A steel box girder, 120 x 120 x 8, carries one rail of a cutting gantry and also serves as a vacuum duct. This part shuts its rear end airtight and stops the gantry there. From the girder's centre, it holds a 30 mm buffer with an M6 stud up to 12 long at 45 outboard and 113 up, and an M8 x 1 position sensor at 24 outboard and 113 up. A sheet guard hangs on two M5 screws, 30 to each side and 44 down. A runaway gantry strikes the buffer with about 7 kN along the girder. A steel bar stands on the girder's top, flush with its end, from 5 to 25 inboard; it may be used as a support. A roller bracket passes the girder's end from 5 inboard to 10 outboard, and from 108 up. A drive plate lies flat on the girder's outboard side and runs on past its end, from 25 below the centre to 75 above. We need 240 a year for indoor machines.

The buffer sits 53 mm above the girder's top, so the blow bends whatever carries it: 7,000 N x 53 mm = 371 N m. I make the lid and the buffer's post one plate of S235, 12 thick, laser-cut, tapped and welded round the girder, which seals the duct, as threadlocker does at the guard's screws. On the outboard side the girder's end is bevelled by 5 before welding and the bead is ground flush, so that the drive plate lies flat.

The post is 48 wide, enough for buffer and sensor side by side, and passes the roller bracket with 2 mm to spare. Carried straight down at that width, it would see 371,000 / (48 x 12² / 6) = 322 MPa and yield. So its inboard edge slopes out by 52 mm over the last 42 mm of height, under the bracket. At the girder's top the section is then 100 wide and the stress 155 MPa, against 235. The slope also crosses the end of the standing bar, and a weld there helps further. Twelve millimetres gives the buffer's stud its full thread. The lower corners are rounded by 12 to follow the tube.

CAD program (build123d, mm):

```python
"""Girder rear end."""

import math
from build123d import *

PX, PY, PZ = Vector(1, 0, 0), Vector(0, 1, 0), Vector(0, 0, 1)
CLEAR = {3: 3.4, 4: 4.5, 5: 5.5, 6: 6.6, 8: 9, 10: 11}
SWITCH_D = 8
BASE_W = 1860
GIRDER = 120
GIRDER_Z = 560
GIRDER_Y = (BASE_W - GIRDER) / 2
GIRDER_MID = GIRDER_Z + GIRDER / 2
GIRDER_END_T, GIRDER_END_GUSSET = 12, (52, 42)  # the gusset of the buffer's post: its foot and height
X_PLATE_T = 12
X_JACK_Z = 625
X_BUFFER, X_SWITCH, X_STOP_Z, BUFFER_D = 915, 894, 733, 30
GUARD_SCREW_Z = 576
CUT = Mode.SUBTRACT
ON_END = (Align.CENTER, Align.CENTER, Align.MIN)


def both(half):
    return (-half, half)


def aim(point, way=PZ, x_way=None):
    """The place at a point whose z axis runs along way."""
    return Plane(origin=point, z_dir=way, x_dir=x_way).location


def rounds(d, points, way, length, mode=Mode.ADD):
    with Locations(*[aim(p, way) for p in points]):
        Cylinder(d / 2, length, align=ON_END, mode=mode)


def holes(d, points, way, depth):
    rounds(d, points, way, depth, CUT)


def outline(corners):
    """A face from its corners: (u, v), or (u, v, radius) where it is rounded."""
    spots = [Vector(c[0], c[1]) for c in corners]
    ends, edges = [], []
    for k, (here, corner) in enumerate(zip(spots, corners)):
        a, b = (spots[k - 1] - here).normalized(), (spots[(k + 1) % len(spots)] - here).normalized()
        radius, half = (corner[2] if len(corner) > 2 else 0), math.radians(a.get_angle(b)) / 2
        reach = radius / math.tan(half)
        ends.append((here + a * reach, here + (a + b).normalized() * (radius / math.sin(half) - radius) if radius else None, here + b * reach))
    for k, (start, crown, end) in enumerate(ends):
        if (start - ends[k - 1][2]).length > 1e-6:
            edges.append(Edge.make_line(ends[k - 1][2], start))
        if crown is not None:
            edges.append(Edge.make_three_point_arc(start, crown, end))
    return Face(Wire(edges))


def prism(corners, axis, span, mode=Mode.ADD):
    """An outline drawn in y, z and run along "x"; in x, z along "y"; or in x, y along "z"."""
    plane, way = {"x": (Plane.YZ, PX), "y": (Plane.XZ, PY), "z": (Plane.XY, PZ)}[axis]
    extrude(Pos(way * span[0]) * (plane * outline(corners)), amount=span[1] - span[0], dir=way, mode=mode)


front = False

half, top = GIRDER / 2, X_STOP_Z + BUFFER_D / 2 + 1 - GIRDER_MID
jack, post, (foot, high) = X_JACK_Z - GIRDER_MID, X_SWITCH - 12 - GIRDER_Y, GIRDER_END_GUSSET
ear = [(half, jack - 12, 2), (half + 16, jack - 12, 3), (half + 16, jack + 12, 3), (half, jack + 12, 2)]
with BuildPart() as plate:
    prism([(-half, -half, 12), (half, -half, 12), *(ear if front else []), (half, top, 3), (post, top, 5), (post, half + high, 8), (post - foot, half, 8), (-half, half, 12)], "x", both(GIRDER_END_T / 2))
    holes(6, [(-GIRDER_END_T / 2, X_BUFFER - GIRDER_Y, X_STOP_Z - GIRDER_MID)], PX, GIRDER_END_T)
    holes(SWITCH_D, [(-GIRDER_END_T / 2, X_SWITCH - GIRDER_Y, X_STOP_Z - GIRDER_MID)], PX, GIRDER_END_T)
    if front:
        holes(CLEAR[6], [(-GIRDER_END_T / 2, half + X_PLATE_T / 2, jack)], PX, GIRDER_END_T)
    else:
        holes(5, [(-GIRDER_END_T / 2, y, GUARD_SCREW_Z - GIRDER_MID) for y in both(30)], PX, GIRDER_END_T)

result = plate.part
```
